Link the hand lever of an earthing switch to its earthing shaft, so that both turn together through 90°; 40 links are needed a year. The shaft's axis lies 615 mm behind the lever's and 30 mm below it, and each carries a crank of 80 mm that swings from 45° behind upright to 45° in front of it, with a 9.9 mm pin that leaves 6 mm beside the crank for the link. A hand may put 250 N on the lever, 350 mm from its axis, which pulls the link to earth and pushes it to release; a 50 mm hub on the shaft turns in the link's plane, and the air in the cubicle may be damp.

To turn the shaft one to one, the link's holes stand as far apart as the two axes: √(615² + 30²) = 615.7 mm. At the end of the throw the link acts on the crank at only 54 mm from the axis, so the hand's 250 N becomes 250 x 350 / 54 = 1620 N.

Release puts that force on the link as a push, so buckling decides its section. A steel strip of 35 x 5 mm buckles at π² x 210,000 x 365 / 615.7² = 1990 N; at 25 mm wide it would give way at 1420 N. The 5 mm thickness also fits the pins' 6 mm, and the width still passes the hub with 59.3 - 25 - 17.5 = 16.8 mm to spare.

I laser-cut it from S235 as a straight strip with round ends. The two 10 mm holes are reamed, because play there would be lost from the shaft's travel. Zinc plating protects it from damp.

The model, in OpenSCAD:

```openscad
// Earth rod.

$fn = 96;

PIN = 10;
SHAFT_Y = -50;
EARTH_SHAFT_Z = 1270;
CRANK = 80;
THROW = 90;
ROD_T = 5;
TOGGLE_ANGLE = 90 + THROW / 2;
LEVER_Y = 565;
EARTH_LEVER_Z = 1300;
eps = 0.1;

// Where the pin of a crank on the axis at y, z stands.
function crank_pin(y, z, degrees, r = CRANK) =
    [0, y + r * cos(degrees), z + r * sin(degrees)];

// the driving pin and the driven one
near = crank_pin(LEVER_Y, EARTH_LEVER_Z, TOGGLE_ANGLE);
far = crank_pin(SHAFT_Y, EARTH_SHAFT_Z, TOGGLE_ANGLE);

length = norm(far - near);
w = 35;

// A flat link with round ends, from the z axis along x.
module link(length, w, t) {
    linear_extrude(t, center = true)
        hull()
            for (x = [0, length])
                translate([x, 0]) circle(d = w);
}

difference() {
    link(length, w, ROD_T);
    for (x = [0, length])
        translate([x, 0, 0])
            cylinder(d = PIN, h = ROD_T + 2 * eps, center = true);
}
```
